One half of a gripper cylinder's through rod. The same part must serve at the front and the rear.
- Datum: the outer end. The piston's web is at 34, inside a socket 7.98 mm across and 6 mm deep.
- An M4 x 25 stud reaches 9.5 mm into the inner end. Both halves are tightened on it to 2 N m, without marking the running surface.
- Front use: a jaw head's M4 screw and its 6 mm centring ring, 2 mm deep.
- Rear use: a clamped block over the first 8 mm.
- Bearings: 8.00 mm bores. Lip seals, 7.7 mm inside when free, are passed over the outer end.
- Thrust up to 277 N; bending 2.7 N m steady, 10.5 N m in a hard landing.
- 30 million strokes each way, greased once.
- 3,000 a year, two to a unit.

Stainless steel 420 can be hardened, and resists damp air. The half is turned, induction hardened, ground to 7.96 mm for 0.04 mm of play, and polished for the seal lips.

Both ends have M4 threads to 11 mm. Spanner flats would cut the seals, so a 2.5 mm hex socket lies below the outer thread. Its key is 2.9 mm over the corners and passes through the 3.3 mm core.

The outer end has the 6 mm ring seat and a 15° cone, 1.2 mm long. The cone's tip is 7.3 mm across, smaller than the free lips, so it opens them without cutting.

At the threaded section next to the clamp, 2.7 N m gives about 58 MPa and the hard landing about 226 MPa, both below this steel's yield. The inner end is flat and ground square, since it sets how straight the two halves stand.

The part in CadQuery (millimetres):

```python
"""Piston rod. z = 0 is the outer end; the flat inner end seats on the piston's web. The front and rear halves are alike."""

import math
import cadquery as cq

M4 = (4, 0.7)
DRILL_POINT = 140
EDGE_BREAK = 0.3
ROD_SEAT_D, ROD_PLAY = 8, 0.04
ROD_D = ROD_SEAT_D - ROD_PLAY
ROD_LENGTH = 34
ROD_LEAD, ROD_LEAD_ANGLE = 1.2, 15  # the outer end's cone opens the lips of the rod seals
ROD_TIP_D = ROD_D - 2 * ROD_LEAD * math.tan(math.radians(ROD_LEAD_ANGLE))
RING_SEAT_D, RING_SEAT_DEPTH, RING_SEAT_BREAK = 6, 2, 0.1
ROD_THREAD, ROD_DRILLED = 11, 13  # in both ends
ROD_KEY, ROD_KEY_END, ROD_KEY_DRILLED = 2.5, 16.5, 18  # below the outer thread, a socket for an ISO 2936 hex key to tighten or hold the half


def tap_drill(thread):
    return thread[0] - thread[1]


def point_length(d):
    return d / 2 / math.tan(math.radians(DRILL_POINT / 2))


def half_section(points):
    """Half section of a round piece about z, from (radius, z) corners."""
    return cq.Workplane("XZ").polyline(points).close()


def blind_hole(d, depth, drill_d, drilled, mouth=EDGE_BREAK):
    """A chamfered, tapped or reamed hole down from z = 0, with the drilled end below it."""
    return half_section([(0, 0), (d / 2 + mouth, 0), (d / 2, -mouth), (d / 2, -depth), (drill_d / 2, -depth),
                         (drill_d / 2, -drilled), (0, -drilled - point_length(drill_d))]).revolve(360, (0, 0), (0, 1))


rod = (
    half_section([(0, 0), (ROD_TIP_D / 2, 0), (ROD_D / 2, ROD_LEAD), (ROD_D / 2, ROD_LENGTH), (0, ROD_LENGTH)])
    .revolve(360, (0, 0), (0, 1))
    .faces(">Z").edges().chamfer(EDGE_BREAK)
    .cut(blind_hole(M4[0], ROD_THREAD, tap_drill(M4), ROD_DRILLED).translate((0, 0, ROD_LENGTH)))
)

# Outer end: ring seat, thread, and the key's socket below it
outer_thread = (
    blind_hole(M4[0], ROD_THREAD - RING_SEAT_DEPTH, tap_drill(M4), ROD_DRILLED - RING_SEAT_DEPTH)
    .rotate((0, 0, 0), (1, 0, 0), 180)
    .translate((0, 0, RING_SEAT_DEPTH))
)
rod = (
    rod.faces("<Z").workplane(origin=(0, 0, 0))
    .cskHole(RING_SEAT_D, RING_SEAT_D + 2 * RING_SEAT_BREAK, 90, RING_SEAT_DEPTH)
    .cut(outer_thread)
    .cut(cq.Workplane("XY").circle(ROD_KEY / 2).extrude(ROD_KEY_DRILLED))
    .cut(cq.Workplane("XY").polygon(6, ROD_KEY / math.cos(math.radians(30))).extrude(ROD_KEY_END))
)

result = rod
```
